The bottom of a pool robot's clear dirt canister swings open to drop the dirt. Datum: the drum's lower rim, z = 0, on its axis; y rear.

- Drum: bore 240.6 mm, sealed by a 4 mm sponge cord.
- Hinge: 4 mm pins along x at y 130, z 0.6, in drum ears at x ±56 to 60. Opens 178 degrees.
- Latch: a ledge facing up at z 17.1, x -10 to 1, y -127 to -136; it moves 5 mm toward -x to release.
- Two sponge rings, 6 mm thick, squeezed to 3.8, seal against a cup's foot (radius 42 to 44.3, z -17.6) and a skirt (radius 24 to 26.5, z 25.4).
- A fixed tube, 37 mm across, passes up the middle.
- The front stands on a shelf at z -6.4, y -131 to -140, with about 25 N.
- Below: a duct's roof at z -26.4, x ±51.5. From y 104 it climbs to z -7 at y 127.6, where the duct turns upright, to z 17.4; these two bends are rounded by 20 and 12 mm.
- Load: 5.5 kg of water and dirt. The owner must see how full it is.

Lifted full, the door carries 5.5 x 9.81 = 54 N and will bow, so a face seal at the rim would open just when it matters. I put the cord round a spigot inside the drum, in a gap of about 2.8 mm. When the door sags the cord slides along the wall and stays squeezed.

Clear polycarbonate shows the dirt and is tough enough to be slammed. The floor is 3 mm thick and flat to a radius of 96 mm, then rises as a cone to the rim. Twenty-four spokes inside, 2.4 mm thick and up to 16 mm above the flat floor, stiffen it, with as many gussets outside. Sag is still to be tested: the two rings in the middle are face seals, and open if it reaches their squeeze of 6 - 3.8 = 2.2 mm.

A hollow tower in the middle clears the tube and lifts the inner sponge ring to the skirt. The outer ring lies on the flat floor, inside the spokes' ends.

At the front a tab carries a 6 mm wide ridge for the latch, and its foot stands on the shelf. At the rear two ears run outside the drum's, with 4.3 mm holes.

The part in CadQuery (millimetres):

```python
"""Door. Its spigot seals inside the drum, so that it stays tight when the water in a lifted canister bows it.
The drum's lower rim, z = 0 in the brief, lies at z = 146.4 here."""

import math
import cadquery as cq

DRAFT = 1
FINE_DRAFT = 0.6
SHUT_OFF = 3  # the lean of an edge along which the halves of a mould shut on each other
COVE, RIB_COVE = 1.2, 0.8  # inside corners between walls, and at thin ribs
SIDES = (1, -1)  # right, left
SHELF_Z = 140
DOOR_Z = 122
RIM_Z = 146.4
DOOR_WALL = 3
DOOR_RIM_Z = 141.5
DOOR_RIBS = 24
SPIGOT_Z = 158
SEAL_R = 117.6
SEAL_Z = 150.6
DOOR_HUB_Z, DOOR_HUB_R, CUP_FOOT_R = 168, (22, 28.6), 42
HINGE_X, HINGE_Y, HINGE_Z, HINGE_D, EAR_T = 56, 130, 147, 4, 4
HOOK_Z = 163.5


def polar(r, angle):
    return r * math.cos(math.radians(angle)), r * math.sin(math.radians(angle))


def sector(r0, r1, start, end, z, height):
    """A part of a ring between two angles."""
    middle = (start + end) / 2
    return (
        cq.Workplane("XY", origin=(0, 0, z))
        .moveTo(*polar(r0, start))
        .threePointArc(polar(r0, middle), polar(r0, end))
        .lineTo(*polar(r1, end))
        .threePointArc(polar(r1, middle), polar(r1, start))
        .close()
        .extrude(height)
    )


def around(solid):
    """Copies of a rib, one at each of the door's ribs."""
    rib = solid.solids().val()
    return cq.Workplane("XY").polarArray(0, 7.5, 360, DOOR_RIBS).eachpoint(lambda loc: rib.moved(loc))


def pad(x0, x1, y0, y1, z, height, draft=DRAFT):
    """A rectangular block on the level z; it narrows by the draft as it rises."""
    return (
        cq.Workplane("XY", origin=((x0 + x1) / 2, (y0 + y1) / 2, z))
        .rect(abs(x1 - x0), abs(y1 - y0))
        .extrude(height, taper=draft)
    )


def rib_profile(points):
    """A slab 10 thick about the plane y = 0, with an outline of (x, z)."""
    return cq.Workplane("XZ", origin=(0, 5, 0)).polyline(points).close().extrude(10)


def lean(height, draft=FINE_DRAFT):
    return abs(height) * math.tan(math.radians(draft))


def ruled(*sections):
    """A straight-sided solid between rectangles, each given as (z, half its width, y0, y1)."""
    wires = [
        cq.Workplane("XY", origin=(0, (y0 + y1) / 2, z)).rect(2 * x, y1 - y0).val()
        for z, x, y0, y1 in sections
    ]
    return cq.Workplane(obj=cq.Solid.makeLoft(wires, True))


def door_finger():
    """The room under the ridge of the door's tab; its back and sides lean, as the mould's halves shut there."""
    grow = lean(HOOK_Z - SHELF_Z, SHUT_OFF)
    return ruled((SHELF_Z, 3.2 + grow, -140.3, -130.2 + grow), (HOOK_Z, 3.2, -140.1, -130.2))


def at_spoke_root(edge):
    """Whether an edge joins a spoke's sides or outer end to the door's wall."""
    c = edge.Center()
    r = math.hypot(c.x, c.y)
    pitch = 360 / DOOR_RIBS
    off = r * math.sin(math.radians(math.degrees(math.atan2(c.y, c.x)) % pitch - pitch / 2))
    return abs(off) < 1.5 and (r > 112 or (r > 65 and c.z < 140))


floor, flange, (hole, hub) = DOOR_Z + DOOR_WALL, DOOR_RIM_Z + DOOR_WALL, DOOR_HUB_R
inside, ear_x = SEAL_R - 2.2, HINGE_X + EAR_T + 0.3

# The outline of (r, z); a third number rounds the corner
outline = [
    (33, DOOR_Z), (96, DOOR_Z), (119, DOOR_RIM_Z), (126.2, DOOR_RIM_Z), (126.4, 149), (123.9, 149),
    (123.75, flange, COVE), (SEAL_R + 2.3, flange, COVE), (SEAL_R + 2.2, SEAL_Z), (SEAL_R, SEAL_Z, RIB_COVE),
    (SEAL_R - 0.1, SPIGOT_Z), (inside + 0.2, SPIGOT_Z), (inside, DOOR_RIM_Z + 0.9, DOOR_WALL),
    (95, floor, DOOR_WALL), (35, floor, DOOR_WALL), (hub + 0.5, 134), (hub, DOOR_HUB_Z), (hole, DOOR_HUB_Z),
    (hole, DOOR_HUB_Z - DOOR_WALL), (hub - DOOR_WALL, DOOR_HUB_Z - DOOR_WALL, COVE), (hub - 2.5, 133.2),
]
section = cq.Sketch().polygon([p[:2] for p in outline + outline[:1]])
for r, z, radius in (p for p in outline if len(p) > 2):
    section = section.vertices(cq.selectors.NearestToPointSelector((r, z))).fillet(radius).reset()
door = cq.Workplane("XZ").placeSketch(section).revolve(360, (0, 0, 0), (0, 1, 0))

# Deep spokes inside, under the dirt cup, and gussets outside
start = CUP_FOOT_R + 8
profile = [
    (start + 1, floor - 1), (95, floor - 1), (inside + 1, DOOR_RIM_Z + 0.5), (inside + 1, 152),
    (100, 141), (start + 21, 141), (start + 1, floor),
]
spoke = pad(start, SEAL_R, -1.2, 1.2, floor - 1, SPIGOT_Z - floor, FINE_DRAFT).intersect(rib_profile(profile))
door = door.union(around(spoke))
door = door.edges().filter(at_spoke_root).fillet(COVE)

gusset = (
    cq.Workplane(cq.Plane(origin=(109, 0, DOOR_RIM_Z + 0.5), xDir=(1, 0, 0), normal=(0, 0, -1)))
    .rect(26, 2)
    .extrude(20, taper=DRAFT)
    .intersect(rib_profile([
        (97, DOOR_Z + 1.6), (108, DOOR_Z + 4), (121, DOOR_RIM_Z), (121, DOOR_RIM_Z + 0.5), (118.4, DOOR_RIM_Z + 0.5),
    ]))
)
door = door.union(around(gusset))

# The tab that the latch hooks; its foot stands on the shelf and carries the canister's front, and a pad behind it meets the drum's rim
foot = (
    cq.Workplane("XY", origin=(0, -133.3, SHELF_Z))
    .placeSketch(cq.Sketch().rect(31, 22.6).vertices().fillet(1))
    .extrude(DOOR_WALL, taper=DRAFT)
)
door = (
    door.union(foot)
    .union(sector(SEAL_R + 2, 124.5, -98, -82, flange, RIM_Z - 0.2 - flange))
    .union(ruled((DOOR_RIM_Z, 13.5, -143.4, -139.4), (HOOK_Z + 4.5, 8, -142.9, -139.7)))
    .cut(door_finger())
    .union(pad(-3, 3, -140.5, -131, HOOK_Z, 4.5))
)

for s in SIDES:
    door = door.union(pad(s * 7.6, s * 10.8, -141, -124.5, DOOR_RIM_Z, 11))
    # The hinge's ears
    ear = (
        cq.Workplane("YZ", origin=(-70, 0, 0))
        .polyline([
            (104, DOOR_RIM_Z), (HINGE_Y + 2, DOOR_RIM_Z), (HINGE_Y + 5.5, HINGE_Z - 1.5),
            (HINGE_Y + 5.5, HINGE_Z + 1.5), (HINGE_Y + 2, HINGE_Z + 5.4), (HINGE_Y - 14, HINGE_Z + 5.4),
            (HINGE_Y - 18, 149), (104, 149),
        ])
        .close()
        .extrude(140)
    )
    plate = pad(s * ear_x, s * (ear_x + 4.4), 100, 145, DOOR_RIM_Z, 12, FINE_DRAFT)
    drum = cq.Workplane("XY", origin=(0, 0, 130)).circle(125).extrude(30)
    door = door.union(plate.intersect(ear).cut(drum))
    door = door.union(sector(SEAL_R + 2, 124.5, 90 - s * 30 - 6, 90 - s * 30 + 6, flange, 1.3))

pin = cq.Workplane("YZ", origin=(-70, HINGE_Y, HINGE_Z)).circle((HINGE_D + 0.3) / 2).extrude(140)
door = door.cut(pin)

result = door
```
